Turning at 2,200 rpm, this part drives the barrel of an axial piston pump from a transmission, through an SAE J744 B spline (13 teeth, 16/32 pitch) that ends 41 mm in front of the pump's mounting face. Behind that face it runs in a 35 mm seal with its lip at 5 mm, a 35 x 72 x 18.25 mm taper roller bearing starting at 15 mm, and a 25 x 52 x 16.25 mm one ending at 190 mm, whose cone must slide on by hand against a shim of about 1 mm. The barrel and a guide slide on from the rear over a module 1 spline of 33 teeth, at 67 to 94 mm; the torque is 176 Nm, or 321 Nm without its limiter, the pistons push sideways with up to 13.9 kN at 84 mm, and 1,000 pumps are built a year.

Two sections decide this shaft: the thin drive end in torsion, and the barrel spline in bending.

The SAE B teeth have a root of 18.5 mm. Behind them I neck the shank to 18.4 mm so that the hob can run out. Its shear is 16T / πd³ = 144 MPa at 176 Nm, and 262 MPa at 321 Nm.

At the barrel, 13.9 kN between bearing centres 60 and 98 mm away bends the shaft with about 517 Nm. On the 30.5 mm spline root that is about 186 MPa. Both loads suit 34CrNiMo6, turned, hobbed and induction hardened, with ground journals.

The seal track is 34.9 mm, so the front bearing's cone passes over it without marking it, then presses onto 35.02 mm against a 43 mm collar. The rear cone's bore is 24.988 to 25 mm, so on a 25 mm js5 seat it could be up to 0.017 mm tight and wouldn't surely slide on by hand for shimming. I grind this seat to 24.976 to 24.985 mm, which leaves the cone 0.003 to 0.024 mm of play, and harden it, because a loose cone creeps on it. The waist is 30.4 mm, which lets the barrel's spline pass and the hob run out.

The model, in build123d:

```python
"""Shaft."""

from math import acos, cos, degrees, pi, radians, sin, tan
from build123d import *

Z = Vector(0, 0, 1)
PLAY = 0.03
SEAL = (35, 52, 7)
CUP_Z = -15
FRONT_BEARING, REAR_BEARING = (35, 72, 18.25, 17, 15), (25, 52, 16.25, 15, 13)  # ISO 355 30207, 30205: d, D, T, B, C
REAR_CUP_Z = -190
SHIM = (25, 35, 1)  # DIN 988, behind the rear cone; chosen from 0.3 to 1.5 after a trial closing, for 0 to 0.05 of preload
# Splines: teeth, module, flank angle, minor and major diameter
DRIVE_SPLINE, DRIVE_SPAN = (13, 25.4 / 16, 30, 18.5, 21.8), (17, 41)  # SAE J744 B: ANSI B92.1, 16/32 pitch
SHANK_D, SHANK_FILLET = DRIVE_SPLINE[3] - 0.1, 3  # the hob runs out over the shank
SHAFT_SPLINE, SHAFT_SPAN = (33, 1, 25, 30.5, 35), (-112, -66)
WAIST_D, COLLAR_D, COLLAR_Z, JOURNAL_Z, SHAFT_END, SHAFT_EDGE = 30.4, 43, -38, -1, -190, 1.5


def polar(r, angle, z=0):
    return Vector(r * cos(radians(angle)), r * sin(radians(angle)), z)


def rod(d, z0, z1, mode=Mode.ADD):
    with Locations((0, 0, (z0 + z1) / 2)):
        Cylinder(d / 2, abs(z1 - z0), mode=mode)


def spun(*corners):
    """The solid that a closed line of (diameter, z) sweeps about z."""
    return Solid.revolve(Face(Wire.make_polygon([(d / 2, 0, z) for d, z in corners])), 360, Axis.Z)


def rims(part, *circles):
    """The round edges of a part at these (diameter, z)."""
    return [e for e in part.edges().filter_by(GeomType.CIRCLE)
            if any(abs(2 * e.radius - d) < 0.01 and (e.arc_center - Z * z).length < 0.01 for d, z in circles)]


def spline_flanks(spline, play=0):
    """Three points on each involute flank, in order round the spline."""
    teeth, module, flank, minor, major = spline
    pitch_d = module * teeth

    def half_angle(d):
        at_d, at_pitch = acos(pitch_d * cos(radians(flank)) / d), radians(flank)
        return degrees((pi * module / 2 + play) / pitch_d + tan(at_pitch) - at_pitch - tan(at_d) + at_d)

    return [[polar(-d / 2, 360 * k / teeth - way * half_angle(d)) for d in (minor, (minor + major) / 2, major)[::way]]
            for k in range(teeth) for way in (1, -1)]


def splined(spline, z0, z1, play=0, mode=Mode.ADD):
    flanks = spline_flanks(spline, play)
    with BuildSketch(Plane.XY.offset(z0), mode=Mode.PRIVATE) as teeth:
        with BuildLine():
            for flank, following in zip(flanks, flanks[1:] + flanks[:1]):
                ThreePointArc(*flank)
                RadiusArc(flank[2], following[0], -flank[2].length)
        make_face()
    extrude(teeth.sketch, z1 - z0, dir=Z, mode=mode)


FRONT_SHOULDER, REAR_SHOULDER = CUP_Z - FRONT_BEARING[2], REAR_CUP_Z + REAR_BEARING[2] + SHIM[2]
FRONT_SEAT, REAR_SEAT = FRONT_BEARING[0] + 0.02, REAR_BEARING[0] - 0.02  # m6; 24.976 to 24.985, so that the rear cone slides on by hand
TRACK_D, TRACK_Z, TRACK_LEAD = SEAL[0] - 0.1, CUP_Z + 1, 2  # the front cone passes over the seal's track

with BuildPart() as shaft:
    rod(SHANK_D, JOURNAL_Z, DRIVE_SPAN[1])
    add(spun((0, JOURNAL_Z), (TRACK_D - 2, JOURNAL_Z), (TRACK_D, JOURNAL_Z - TRACK_LEAD), (TRACK_D, TRACK_Z), (0, TRACK_Z)))
    rod(FRONT_SEAT, FRONT_SHOULDER, TRACK_Z)
    rod(COLLAR_D, COLLAR_Z, FRONT_SHOULDER)
    rod(WAIST_D, REAR_SHOULDER, COLLAR_Z)
    rod(REAR_SEAT, SHAFT_END, REAR_SHOULDER)
    chamfer(rims(shaft, (REAR_SEAT, SHAFT_END)), SHAFT_EDGE)
    fillet(rims(shaft, (SHANK_D, JOURNAL_Z)), SHANK_FILLET)
    fillet(rims(shaft, (WAIST_D, COLLAR_Z)), 2)
    for spline, (z0, z1), root, play in ((SHAFT_SPLINE, SHAFT_SPAN, WAIST_D, 0), (DRIVE_SPLINE, DRIVE_SPAN, SHANK_D, -PLAY)):
        with BuildPart():
            splined(spline, z0, z1, play)
            add(spun((0, z0), (root, z0), (root + 6, z0 + 3), (root + 6, z1 - 3), (root, z1), (0, z1)), mode=Mode.INTERSECT)

result = shaft.part
```
